Each of a drone's four elevon servos is reached through an opening in the wing's lower skin. We need the lid for it, 240 a year.

Datum is the middle of the opening, which is 100 mm along the wing by 70 fore and aft, with 8 mm corners. The skin round it is nearly flat. Two M4 nut plates are bonded behind the skin at 60 mm to either side along the wing.

The servo's arm comes out through the lid. It is 3 mm thick and 8 wide, stands 22 mm outboard of the datum, and swings 25° each way fore and aft about a shaft that lies 9 mm ahead of the datum and about 20 above the skin. The arm must never touch. The lid lies in the airflow, sees rain, and holds against about 6 N of suction.

The lid lies outside the wing, so it should be as thin as its stiffness allows. I drew it in 0.8 mm 5052 sheet, laser-cut and painted, with two screws to hold it on the skin.

The suction sets that thickness. Between the screws the lid is a beam 120 mm long and 92 wide, with I = 92 x 0.8³ / 12 = 3.93 mm⁴. The 6 N of suction bow it off the skin by 5 x 6 x 120³ / (384 x 70,000 x 3.93) = about 0.5 mm, even if its ends tilt and slide freely. A lid of 0.3 mm sheet would bow by 9 mm, and by 2 mm even with its ends held flat, so its front edge would catch the air. At 0.8 mm the lid still makes only a small step in the airflow.

The outline is 140 x 92 mm with 10 mm corners. It laps the opening by 20 mm at the screwed ends and by 11 in front and behind. The two screw holes are 4.5 mm for M4, which leaves room for the nut plates' position.

The arm's slot is 8 mm wide and 50 long, centred on the servo's shaft. At the skin the arm moves 20 x tan 25° = 9 mm each way, and 14 with half its width, so about 11 mm stay free at each end. Sideways there are 2.5 mm on each face.

CAD program (build123d, mm):

```python
"""Servo cover."""

from functools import cache
from build123d import *

CLEAR = {3: 3.4, 4: 4.5, 5: 5.5, 6: 6.6}  # clearance holes
SERVO_N = -80
ARM_SLOT = (8, 50)
SERVO_BAY_AT = (-8, -71)
COVER_SIZE = (140, 92)
COVER_T = 0.8  # keeps the suction from bowing it off the skin between its two screws
COVER_SCREW_H = 60
RIB_T = 3
ARM_H = RIB_T + 11  # from a hinge rib's inner face to the middle of the servo's arm


def holes(d, *points):
    with Locations(*points):
        Circle(d / 2, mode=Mode.SUBTRACT)


@cache
def make_servo_cover():
    """x outboard, y forward; the servo's arm swings in its slot."""
    with BuildPart() as part:
        with BuildSketch():
            RectangleRounded(*COVER_SIZE, 10)
            holes(CLEAR[4], (-COVER_SCREW_H, 0), (COVER_SCREW_H, 0))
            with Locations((ARM_H - SERVO_BAY_AT[0], SERVO_BAY_AT[1] - SERVO_N)):
                SlotOverall(ARM_SLOT[1], ARM_SLOT[0], rotation=90, mode=Mode.SUBTRACT)
        extrude(amount=COVER_T / 2, both=True)
    return part.part


result = make_servo_cover()
```
